One part carries a microplate reader's chamber, optics, motors and mains supply, in an instrument of at most 15 kg, and earths them through the rear panel. As x/y in mm from the housing's front left corner, it meets base posts (M4) at 52/180, 400/60, 530/215 and 280/341, and cover pillars (M4) at 50/42, 80/341 and 540/300; four-screw patterns hold chamber walls (M4, 342 x 84 about 254/102), duct (M3, 308 x 86, same centre), monochromator (M3, 113 x 91 about 251/275) and main board (M3, 120 x 120 about 101/270); 3 mm dowels place the chamber at 425/42 and 425/178, and the collector bar at 293.5/60.5 and 293.5/143.5, whose light leaves downward at x 300, y 70–134. More M3 screws hold the flash lamp at 368/227 and 438/267, the power supply at 474/229.5 and 474/306.5, the detector board under the plate at 309/60.5 and 309/143.5, and the rear panel's foot at 330/342.5, 393/342.5 and 475/342.5. A cable bush at 60/150 and the grating's pivot at 275/275 need 16 mm holes, and cooling air leaves downward under the main board through 100 x 80 mm about 101/270. NEMA 17 motors hang at 111/174.3 and 395/308, the first driving a belt round an M5 idler at 411/174.3; the housing leaves x 29–555, y 5–355, for 1,200 a year.

Everything that must keep its place shares this one flat plate, and its weight counts against the 15 kg. It is 5 mm aluminium 5052-H32, about 1.9 kg; steel of the same size would weigh 1.88 x 7.85 / 2.68 = 5.5 kg.

The outline and large openings are laser-cut, and the small holes are then drilled and tapped in a jig. At 5 mm the plate gives an M4 screw seven turns and the M5 idler six, so no nuts are needed. The surface stays bare, so that the rear panel's foot earths it.

Dowel holes of 3.1 mm place the chamber and the collector bar, because the beams must pass through both. A 78 x 12 mm slot lets the light down to the detectors. The belt motor's four screw holes are slots, in which it slides 4 mm to tension the belt. The front right corner, 120 x 178 mm, carries nothing and is left off, which saves 0.3 kg.

CAD program (CadQuery, mm):

```python
"""Chassis."""

import cadquery as cq

BLOCK_Y = (194, 360)
CHASSIS_POSTS = [(52, 180), (400, 60), (530, 215), (280, 341)]
PILLARS = [(50, 42), (80, 341), (540, 300)]
AXIS_Y = 102
CHASSIS_T = 5
CHASSIS_X = (32, 552)
CHASSIS_Y = (22, 353.5)
CHAMBER_X = (79, 429)
END_T = 8
END_SCREWS_Y = (60, 144)
END_DOWELS_Y = (42, 178)
CARRIAGE_Y = (29, 181)
PULLEY_R = 6.1
BELT_T = 0.65
BELT_SPAN = 300
IDLER_X = 411
CABLE_HOLE = (60, 150)
PORT_D = 16
BAFFLE_X = (88, 420)
BAFFLE_W = 106
PANEL_X = (322, 550)
PANEL_FOOT = 16
EARTH_AT = (380, 84)
FAN_AT = (511, 104)
SUPPLY_AT = (474, 268)
BOARD = 130
BOARD_AT = (101, 270)
AIR_WINDOW = (100, 80)
NEMA17, MOTOR_PILOT = 31, 22  # NEMA 17 face
READ_X = 300
BAR_SCREWS_Y = (-41.5, 41.5)
DOWEL_X = -6.5
DETECTOR_HOLES = [(-41.5, 9), (41.5, 9)]
DIODE_ROOM = (78, 12)
BOX_AT = (275, 275)
BOX = (-88, 40, 106, 65)
SLIT_Y = 28
TUBE_L = 40
LAMP = (100, 60, 62)
LAMP_LAP = 2
HUB_AT = (395, 308)
CLEAR = {3: 3.4, 4: 4.5}
DOWEL_FREE = 3.1


def square(pitch, x=0, y=0):
    return [(x + i * pitch / 2, y + j * pitch / 2) for i in (-1, 1) for j in (-1, 1)]


END_XS = (CHAMBER_X[0] + END_T / 2, CHAMBER_X[1] - END_T / 2)
END_SCREWS = [(x, y) for x in END_XS for y in END_SCREWS_Y]
END_DOWELS = [(END_XS[1], y) for y in END_DOWELS_Y]
BELT_Y = CARRIAGE_Y[1] - PULLEY_R - BELT_T
MOTOR_AT, IDLER_AT = (IDLER_X - BELT_SPAN, BELT_Y), (IDLER_X, BELT_Y)
BAFFLE_POSTS = [(x, AXIS_Y + s * (BAFFLE_W / 2 - 10)) for x in (BAFFLE_X[0] + 12, BAFFLE_X[1] - 12) for s in (-1, 1)]
COLLECTOR_SCREWS = [(READ_X + v, AXIS_Y + u) for u, v in DETECTOR_HOLES]
BAR_DOWELS = [(READ_X + DOWEL_X, AXIS_Y + y) for y in BAR_SCREWS_Y]
BOARD_POSTS = square(BOARD - 10, *BOARD_AT)
PANEL_SCREWS = [(x, CHASSIS_Y[1] - PANEL_FOOT + 5) for x in (PANEL_X[0] + 8, EARTH_AT[0] + 13, FAN_AT[0] - 36)]
SUPPLY_SCREWS = [(SUPPLY_AT[0], SUPPLY_AT[1] + s * 38.5) for s in (-1, 1)]
BOX_POSTS = [(x, s * (BOX[2] / 2 - 7.5)) for x in (BOX[0] + 7.5, BOX[1] - 7.5) for s in (-1, 1)]
LAMP_AT = (BOX_AT[0] + BOX[1] + TUBE_L - LAMP_LAP, BOX_AT[1] - SLIT_Y)
LAMP_SCREWS = [(LAMP_AT[0] + 15, LAMP_AT[1] - 20), (LAMP_AT[0] + LAMP[0] - 15, LAMP_AT[1] + 20)]
BOX_SCREWS = [(BOX_AT[0] + x, BOX_AT[1] + y) for x, y in BOX_POSTS]
CHASSIS_TAPS = {3: BAFFLE_POSTS + BOARD_POSTS + PANEL_SCREWS, 4: CHASSIS_POSTS, 5: [IDLER_AT]}


def chassis_blank():
    (x0, x1), (y0, y1), corner = CHASSIS_X, CHASSIS_Y, (CHAMBER_X[1] + 3, BLOCK_Y[0] + 6)
    air_window = cq.Sketch().rect(*AIR_WINDOW).vertices().fillet(6)
    diode_room = cq.Sketch().rect(*DIODE_ROOM, angle=90).vertices().fillet(4.1)
    return (
        cq.Workplane("XY")
        .polyline([(x0, y0), (corner[0], y0), corner, (x1, corner[1]), (x1, y1), (x0, y1)])
        .close()
        .extrude(CHASSIS_T)
        .edges("|Z")
        .fillet(3)
        .pushPoints([HUB_AT])
        .circle((MOTOR_PILOT + 0.4) / 2)
        .cutBlind(CHASSIS_T)
        .pushPoints([MOTOR_AT])
        .circle((MOTOR_PILOT + 4) / 2)
        .cutBlind(CHASSIS_T)
        .pushPoints([BOARD_AT])
        .placeSketch(air_window)
        .cutBlind(CHASSIS_T)
        .pushPoints([(READ_X, AXIS_Y)])
        .placeSketch(diode_room)
        .cutBlind(CHASSIS_T)
        .pushPoints([CABLE_HOLE, BOX_AT])
        .circle(PORT_D / 2)
        .cutBlind(CHASSIS_T)
        .pushPoints(END_SCREWS + PILLARS)
        .circle(5 / 2)
        .cutBlind(CHASSIS_T)
        .pushPoints(square(NEMA17, *MOTOR_AT))
        .slot2D(4 + 3.6, 3.6)  # the motor slides to tension the belt
        .cutBlind(CHASSIS_T)
    )


part = (
    chassis_blank()
    .pushPoints(BOX_SCREWS + LAMP_SCREWS + SUPPLY_SCREWS + COLLECTOR_SCREWS + square(NEMA17, *HUB_AT))
    .circle(CLEAR[3] / 2)
    .cutBlind(CHASSIS_T)
    .pushPoints(END_DOWELS + BAR_DOWELS)
    .circle(DOWEL_FREE / 2)
    .cutBlind(CHASSIS_T)
)
for d, points in CHASSIS_TAPS.items():
    part = part.pushPoints(points).circle(d / 2).cutBlind(CHASSIS_T)

result = part
```
